A magnet carrier swings beside a flywheel, and a Bowden cable pulls it. One part must hold both its pivot and the cable's sheath.

Datum: the crank axis in the machine's middle plane; x rearwards, y to the right, z up.

- Mounting: the left face, at y = -23.8, of a 47.6 mm square steel post. Its axis passes through the datum and its top leans back 3 degrees. Fixed for good.
- Pivot: an M6 thread along y at x = -162.7, z = +47.3.
- Cable: along x at y = -4, z = -148.7. The sheath stops in the head of an M6 adjuster, which is held at x = -106 and is pushed forwards with 40 N.
- Flywheel rim: 219 mm across, centred at x = -249.2, z = -48, turning between y = -23 and +15.
- 20,000 needed yearly.

Pivot and sheath stop work against each other, so I put both on one plate and their distance can't shift. It is S235 sheet, 3.4 mm thick, welded flat to the post's side.

An arm rises forwards to a 6.2 mm hole for the pivot's thread. The plate lies only 0.8 mm to the side of the flywheel, so the arm's lower edge is slanted to pass about 4 mm outside the rim.

Lower down, an 18 mm wide tab is folded inwards and brings a 6.4 mm hole onto the cable's line, 19.8 mm from the plate. The sheath's 40 N, 21.5 mm from the middle of the sheet, bends the tab with at most 0.9 N·m, or 25 MPa.

One stroke pierces and blanks the outline, with its corners rounded to 8 mm except on the tab. The tab is then folded on a press brake.

CAD program (CadQuery, mm):

```python
"""Brake plate, laid flat: x as in the brief, y upwards from 260 mm below its datum, z to the left from the post's face.

FLY_AT, BRAKE_AT and CABLE_AT keep the brief's axes, but start 260 mm below its datum.
"""

import math
import cadquery as cq

INCH = 25.4
X, Y = cq.Vector(1, 0, 0), cq.Vector(0, 1, 0)
TUBE_D = 1.875 * INCH
SHEET_THICK = 3.42
BEND_R = 3.5
FOOT_Z = 32
REAR_X = 204
SPINE_RISE = 3
POST_W = TUBE_D
FLY_S, FLY_H = -462, 156  # flywheel's centre, along and above a line from (REAR_X, FOOT_Z) that rises forwards by SPINE_RISE degrees
FLY_Y = -4
BAND_D = 219
MAGNET_GAP = 2
MAGNET_T = 10
CARRIER_R = BAND_D / 2 + MAGNET_GAP + MAGNET_T
CARRIER_T = 3.04
CARRIER_ARC = (-42, 46)
KNUCKLE_R = 4.15
CARRIER_FLAT = 4
TAIL_CABLE = 12
ANCHOR_X, ANCHOR_W, ANCHOR_L = -106, 18, 32


def polar(r, degrees):
    return cq.Vector(r * math.cos(math.radians(degrees)), r * math.sin(math.radians(degrees)), 0)


def spot(place, x=0, y=0, z=0):
    return cq.Vector(*(place * cq.Location((x, y, z))).toTuple()[0])


SPINE = cq.Location((REAR_X, 0, FOOT_Z), (0, 1, 0), SPINE_RISE)
FLY_AT = spot(SPINE, FLY_S, 0, FLY_H)
KNUCKLE = polar(CARRIER_R + CARRIER_T + KNUCKLE_R, CARRIER_ARC[1]) + polar(CARRIER_FLAT, CARRIER_ARC[1] + 90)
TAIL = polar(CARRIER_R + CARRIER_T + BEND_R, CARRIER_ARC[0]) + polar(CARRIER_FLAT, CARRIER_ARC[0] - 90) - X * (BEND_R + CARRIER_T / 2)
CARRIER = cq.Location(cq.Plane(origin=FLY_AT + Y * FLY_Y, xDir=(1, 0, 0), normal=(0, -1, 0)))
BRAKE_AT, CABLE_AT = spot(CARRIER, KNUCKLE.x, KNUCKLE.y), spot(CARRIER, TAIL.x, TAIL.y - TAIL_CABLE)
ANCHOR_Z = (CABLE_AT.z - ANCHOR_W / 2, CABLE_AT.z + ANCHOR_W / 2)
BRAKE_PLATE = [(8, ANCHOR_Z[0]), (12, 215), (-35, 222), (BRAKE_AT.x + 4, BRAKE_AT.z + 17), (BRAKE_AT.x - 17, BRAKE_AT.z - 2), (-57, 165), (-57, ANCHOR_Z[1])]
ANCHOR_HOLE, BRAKE_PLATE_R = 6.4, 8

t, root = SHEET_THICK, -75
plate = (
    cq.Workplane("XY")
    .polyline(BRAKE_PLATE + [(root, z) for z in ANCHOR_Z[::-1]])
    .close()
    .extrude(t)
    .edges("|Z")
    .filter(lambda e: abs(e.Center().x - root) > 0.01)
    .fillet(BRAKE_PLATE_R)
)
brake_hole = cq.Workplane("XY").moveTo(BRAKE_AT.x, BRAKE_AT.z).circle(3.1).extrude(t)

# tab for the cable's adjuster
tab = (
    cq.Workplane("XZ", origin=(0, CABLE_AT.z, 0))
    .polyline([
        (root, 0),
        (ANCHOR_X + t, 0),
        (ANCHOR_X + t, t - ANCHOR_L),
        (ANCHOR_X, t - ANCHOR_L),
        (ANCHOR_X, t),
        (root, t),
    ])
    .close()
    .extrude(ANCHOR_W / 2, both=True)
    .edges(cq.selectors.NearestToPointSelector((ANCHOR_X, CABLE_AT.z, t)))
    .fillet(BEND_R + t)
    .edges(cq.selectors.NearestToPointSelector((ANCHOR_X + t, CABLE_AT.z, 0)))
    .fillet(BEND_R)
)
anchor_hole = (
    cq.Workplane("YZ", origin=(ANCHOR_X, CABLE_AT.z, -POST_W / 2 - FLY_Y))
    .circle(ANCHOR_HOLE / 2)
    .extrude(10, both=True)
)

result = plate.cut(brake_hole).union(tab).cut(anchor_hole)
```
